A servo folds a drone's landing leg through a crank, 300 of which are needed each year. The servo's horn is 20 mm in diameter, with two M3 threads 14 mm apart, 3 mm deep, and a 6 mm centre boss 2 mm high. From the horn's face along the axis, a plain bush of 20 mm bore lies between 1 and 5 mm, and must take all side load off the servo. The knee is 29.3 mm from the axis. There a link 6 mm thick begins at 27 mm and turns on a 7 mm steel pin, which needs 8 mm of seat on this side. An M4 bolt comes through the pin from a second crank beyond the link and has to be held here. The servo stalls at 6 N m against a stop on the second crank, 30 mm further on, and a hard landing puts about 260 N along the crank.

One milled piece of 6061-T6 combines journal, lever and knee boss, so no joint between them can work loose. It is tumbled and anodised.

The journal is 19.9 mm in diameter and 13 mm long. It runs in the bush and ends on the horn, and a 6.1 mm bore clears the horn's boss. Two countersunk M3 × 20 screws pass through 17 mm of metal and fill the horn's 3 mm of thread. Their heads reach 10.4 mm from the axis, hence the 24 mm hub.

The lever is 10 mm wide and 4 mm thick. At stall the knee sees 6/0.0293 = 205 N. At the hub's edge that makes 3.5 N m on 67 mm³, or 53 MPa in bending. The stop's 30 mm offset twists it too, so a stall is to be tested.

The knee boss stops 0.1 mm short of the link. It has a 7.03 mm seat, 8 mm deep, for the pin, and an M4 thread beyond it for the bolt.

The part in OpenSCAD (millimetres):

```openscad
/* Drive crank. z = 0 is the lever's face toward the servo, 13 mm from the horn's face, and z points to the link.
Its journal, below z = 0, runs in the plain bush and is screwed to the servo's horn; the knee bolt goes into its boss. */

$fn = 96;
eps = 0.01;

CRANK = [143, 337];
KNEE = [131, 310.3];
BASE = [58, 50, 8];
CHEEK_T = 4;
CRANK_Y = 13;
CRANK_T = 4;
LINK_T = 6;
LEVER_R = 5;
HUB_R = 12;
HORN_HOLES = 14;
CRANK_BUSH = [20, 22];
SERVO_SPACER = 12;
SERVO_GROMMET = [4.5, 7, 1];
JOURNAL_PLAY = 0.1;  // comes off the drive crank's journal; its bush closes as it is pressed in
HORN_PILOT = 6.1;
SUNK_D = 6.8;
KNEE_D = 7;
KNEE_SEAT = 8;
CLEAR_3 = 3.4;
CRANK_L = norm(CRANK - KNEE);
CHEEK_Y = BASE[1] / 2;
KNEE_BOSS = CRANK_Y - LINK_T / 2 - 0.1;
KNEE_BORE = KNEE_D + 0.03;
SERVO_Y = CHEEK_Y + CHEEK_T + SERVO_SPACER + SERVO_GROMMET[2] - 7;  // the face of the servo's case; its horn stands 5 off it
JOURNAL_L = SERVO_Y - 5 - CRANK_Y - CRANK_T;
FILLET_R = 3.5;
CHAMFER = 0.5;

module plan() {
    offset(r = -FILLET_R) offset(delta = FILLET_R) {
        circle(HUB_R);
        translate([0, -LEVER_R]) square([CRANK_L, 2 * LEVER_R]);
    }
}

module journal() {
    r = (CRANK_BUSH[0] - JOURNAL_PLAY) / 2;
    rotate_extrude()
        polygon([
            [0, -JOURNAL_L],
            [r - CHAMFER, -JOURNAL_L],
            [r, -JOURNAL_L + CHAMFER],
            [r, CRANK_T / 2],
            [0, CRANK_T / 2]
        ]);
}

// Countersunk 90 degrees, with its top at z = 0
module horn_screw() {
    r = CLEAR_3 / 2;
    sunk_r = SUNK_D / 2;
    translate([0, 0, -40]) cylinder(h = 40 + eps, r = r);
    translate([0, 0, r - sunk_r])
        cylinder(h = sunk_r - r + eps, r1 = r, r2 = sunk_r + eps);
}

difference() {
    union() {
        linear_extrude(CRANK_T) plan();
        journal();
        translate([CRANK_L, 0, 0]) cylinder(h = CRANK_T + KNEE_BOSS, r = LEVER_R);
    }
    translate([CRANK_L, 0, 0]) {
        cylinder(h = 40, r = 2, center = true);
        translate([0, 0, CRANK_T + KNEE_BOSS - KNEE_SEAT])
            cylinder(h = KNEE_SEAT + eps, d = KNEE_BORE);
    }
    cylinder(h = 40, d = HORN_PILOT, center = true);
    for (x = [-HORN_HOLES / 2, HORN_HOLES / 2])
        translate([x, 0, CRANK_T]) horn_screw();
}
```
